A small brushed motor drives the propeller of a toy ball through one pair of gears, and you have the small one. Distances are from the motor's front face, along its shaft.

The shaft is 1.0 mm across and plain, and ends at 5.5 mm; the motor's bush stands out 0.6 mm. The mating gear is acetal: 22 teeth, module 0.4, 20° pressure angle, profile shift -0.3, already thinned for backlash. Its teeth lie from 3.0 to 4.8 mm, on a centre 6.4 mm away, and it can slide up to 0.55 mm further from the motor. The reduction is 2.2 to 1. Motor and pinion go in together, the pinion through a 5.8 mm hole.

Peak torque is 1.65 mN m, at the current limit; hover speed is 37,000 rpm. Greased, indoors, and quiet if possible. 500,000 a year.

The ratio and centre distance fix 10 teeth of module 0.4. So few teeth would be weak at the root, so the profile is shifted outward by 0.3 module, which matches the gear's -0.3. The tip is then 5.04 mm across and passes the 5.8 mm hole.

PA6 is moulded with all the teeth in one half of the tool. It runs well against acetal. The pinion is 3 mm long and sits flush with the shaft's end, so it covers the gear's teeth with 0.5 mm over on the motor's side and 0.7 mm on the other, of which 0.15 mm is left when the gear has slid out.

There is no flat or key: a 0.95 mm bore grips the shaft. Over 2.7 mm of length the peak torque asks for 1.65 / (π x 1 x 2.7 x 0.5) = 0.39 MPa of friction. The bore must therefore be held closely and gauged, and a lead-in starts it on the shaft.

The model, in CadQuery:

```python
"""Pinion. z = 0 is the shaft's end, 5.5 mm from the motor's front face, and +z points to the motor."""

from math import acos, cos, degrees, hypot, pi, radians, sin, tan
import cadquery as cq

LEAD_IN = 0.3
MODULE = 0.4
PINION_TEETH = 10
PRESSURE_ANGLE = 20
SHIFT = 0.3
PINION_WIDE = 3
PINION_PRESS_D = 0.95


def polar(radius, angle):
    return radius * cos(radians(angle)), radius * sin(radians(angle))


def bore(d, z0, z1):
    """A straight bore from its mouth at z0 to z1, with a lead-in."""
    way = 1 if z1 > z0 else -1
    r = d / 2
    return (
        cq.Workplane("XZ")
        .polyline([(0, z0), (r + 0.6 * LEAD_IN, z0), (r, z0 + way * LEAD_IN), (r, z1), (0, z1)])
        .close()
        .revolve(360, (0, 0, 0), (0, 1, 0))
    )


def spur(teeth, shift, wide):
    """Involute teeth, one of them on +x."""
    pitch_r, angle = MODULE * teeth / 2, radians(PRESSURE_ANGLE)
    base_r, root_r, tip_r = pitch_r * cos(angle), pitch_r + (shift - 1.25) * MODULE, pitch_r + (shift + 1) * MODULE
    thick = MODULE * (pi / 2 + 2 * shift * tan(angle))
    flank = []
    for step in range(5):
        r = base_r + (tip_r - base_r) * step / 4
        roll = acos(min(base_r / r, 1))
        flank.append((r, degrees(thick / (2 * pitch_r) + tan(angle) - angle - tan(roll) + roll)))

    base_half = flank[0][1]
    outline = cq.Workplane("XY").moveTo(*polar(base_r, -base_half))
    for middle in (k * 360 / teeth for k in range(teeth)):
        rise = [polar(r, middle - half) for r, half in flank]
        fall = [polar(r, middle + half) for r, half in reversed(flank)]
        following = middle + 360 / teeth - base_half
        outline = (
            outline.spline(rise[1:], includeCurrent=True)
            .threePointArc(polar(tip_r, middle), fall[0])
            .spline(fall[1:], includeCurrent=True)
            .lineTo(*polar(root_r, middle + base_half))
            .threePointArc(polar(root_r, middle + 180 / teeth), polar(root_r, following))
            .lineTo(*polar(base_r, following))
        )
    return (
        outline.close()
        .extrude(wide)
        .edges("|Z")
        .filter(lambda e: abs(hypot(e.Center().x, e.Center().y) - root_r) < 0.001)
        .fillet(0.2 * MODULE)
    )


result = spur(PINION_TEETH, SHIFT, PINION_WIDE).cut(bore(PINION_PRESS_D, PINION_WIDE, 0))
```
